In a seam sealing machine, a drive shaft runs above the base beam at up to 122 rpm. This part keeps cloth, lint and fingers off it.
- Datum: x to the left from the column's left face, y to the rear from the beam's front edge, z up from its top.
- Beam: 120.65 deep, corners R7, level with the foot at its left end. M4 threads at x = 110, 420 and 730, y = 104.
- Shaft: 15.9 across, at y = 34.9, z = 49.9, ending at x = 830.
- Bearing stand: y = 7.9 to 61.9, 76.2 high.
- Chain: 7.2 wide at x = 826. It leaves forwards between z = 35 and 73, and is fitted before this part comes down from above.
- A chain hood joins the front from x = 790 to 862.
- Separate sheet plates, welded in, close the left end, and the right end where it stands open behind the column.
- A motor cover meets the front near the column; the tops, at z = 97.15, must be flush.
- 300 a year.

The shaft needs a long lid that drops over a chain already in place. I take 1.52 mm DC01 sheet, laser-cut, bent and powder coated: a plain channel needs no tooling at 300 a year.

The channel is 90 mm deep and 97.15 mm high, flush with the motor cover. It is 861.5 mm long, which leaves 0.5 mm to the column and ends level with the hood. The front wall passes the bearing stand with 3.4 mm to spare.

The chain's window is 32 mm wide and open at the bottom, so the cover can be lowered over the chain. About 12 mm stays free on each side and above.

A 19 mm flange turns outwards at the rear, where a screwdriver reaches its three 4.5 mm holes from above. It ends 1.6 mm before the beam's corner radius, so it lies flat. The front wall stops 2.5 mm above the beam's top. Long edges are broken 0.2 mm for hands and cloth.

The model, in build123d:

```python
"""Shaft cover. Here x runs to the right, with the column's left face at x = 800; the beam's front edge is at y = -30, and its top at z = 0."""

import math
from build123d import *

X, Y, Z = Vector(1, 0, 0), Vector(0, 1, 0), Vector(0, 0, 1)
CUT = Mode.SUBTRACT


def facing(at, way, turn=0):
    """A place whose z points along way, turned about it."""
    way = Vector(way)
    across = Y if abs(way.X) > 0.9 else X
    return Location(Plane(at, x_dir=across - way * way.dot(across), z_dir=way)) * Rot(0, 0, turn)


SHEET = 1.52
EDGE_BREAK, SHORT_EDGE = 0.2, 25  # of long cut edges; those under 25, at the holes, the bends, the flange's ends and the front wall's foot left of the window, stay as cut
TUBE_H = 69.85
BASE_Z = 103
COLUMN_X = 800
NIP_X = -38
DECK = BASE_Z + TUBE_H
COVER_TOP = 270
COVER_X = -62
COVER_Y = (-27, 63)
COVER_SCREWS = [(x, 74) for x in (70, 380, 690)]
COVER_END = COLUMN_X - 0.5
COVER_FLANGE = 19
COVER_GAP = 2.5


def span(size):
    return size if isinstance(size, tuple) else (-size / 2, size / 2)


def block(x, y, z, mode=Mode.ADD):
    """A box; each size is (from, to), or a width about zero."""
    spans = [span(size) for size in (x, y, z)]
    with Locations(tuple((a + b) / 2 for a, b in spans)):
        Box(*(abs(b - a) for a, b in spans), mode=mode)


def rods(d, places, way, length, mode=Mode.ADD):
    with Locations(*(facing(at, way) for at in places)):
        Cylinder(d / 2, length, align=(Align.CENTER, Align.CENTER, Align.MIN), mode=mode)


def holes(d, places, way, depth):
    rods(d, places, way, depth, CUT)


def outline(*points):
    """A face through corners (u, v) or (u, v, radius)."""
    corners, path = [Vector(p[0], p[1]) for p in points], []
    for k, (corner, point) in enumerate(zip(corners, points)):
        if len(point) < 3 or not point[2]:
            path.append([corner])
            continue
        back, on = (corners[k - 1] - corner).normalized(), (corners[(k + 1) % len(corners)] - corner).normalized()
        half = math.acos(back.dot(on)) / 2
        leg = point[2] / math.tan(half)
        path.append([corner + back * leg, corner + (back + on).normalized() * point[2] * (1 / math.sin(half) - 1), corner + on * leg])
    edges = []
    for here, there in zip(path, path[1:] + path[:1]):
        if len(here) == 3:
            edges.append(Edge.make_three_point_arc(*here))
        if (there[0] - here[-1]).length > 1e-6:
            edges.append(Edge.make_line(here[-1], there[0]))
    return Face(Wire(edges))


def folded(thickness, *points):
    """The section of a bent sheet that lies to the left of the points; a third number is a bend's inner radius."""
    corners, near, far = [Vector(p[0], p[1]) for p in points], [], []
    ways = [(b - a).normalized() for a, b in zip(corners, corners[1:])]
    for corner, point, before, after in zip(corners, points, ways[:1] + ways, ways + ways[-1:]):
        other = corner + Z.cross(before + after) * (thickness / (1 + before.dot(after)))
        turn, inner = before.cross(after).Z, point[2] if len(point) > 2 else thickness
        radii = (0, 0) if abs(turn) < 1e-9 else (inner + thickness, inner) if turn > 0 else (inner, inner + thickness)
        near.append((corner.X, corner.Y, radii[0]))
        far.append((other.X, other.Y, radii[1]))
    return outline(*near, *far[::-1])


def prism(face, axis, size, mode=Mode.ADD, at=Location()):
    """Extrudes a face along X (u, v are y, z), Y (x, z) or Z (x, y)."""
    start, end = span(size)
    plane = Plane.YZ if axis is X else Plane.XZ if axis is Y else Plane.XY
    extrude(face.moved(at * Pos(axis * start) * Location(plane)), amount=end - start, dir=way_of(at, axis), mode=mode)


def way_of(place, way):
    return (place * Pos(way)).position - place.position


def break_edges(part, by, longer=SHORT_EDGE):
    """Chamfers the square edges of a cut sheet."""
    normals = {}
    for face in part.faces():
        for edge in face.edges().filter_by(lambda edge: edge.length > longer):
            normals.setdefault(edge, []).append(face.normal_at(edge @ 0.5))
    if by:
        chamfer([edge for edge, sides in normals.items() if abs(sides[0].dot(sides[-1])) < 0.5], by)


edge_break = EDGE_BREAK

(front, back), top = COVER_Y, COVER_TOP - DECK
with BuildPart() as piece:
    prism(folded(SHEET, (back + COVER_FLANGE, SHEET), (back, SHEET), (back, top), (front, top), (front, COVER_GAP)), X, (COVER_X, COVER_END))
    block((NIP_X - 4, NIP_X + 28), (front - 1, front + 3), (0, top - 12), CUT)  # for the chain
    holes(4.5, [(x, y, 0) for x, y in COVER_SCREWS], Z, SHEET)
    break_edges(piece.part, edge_break)

result = piece.part
```
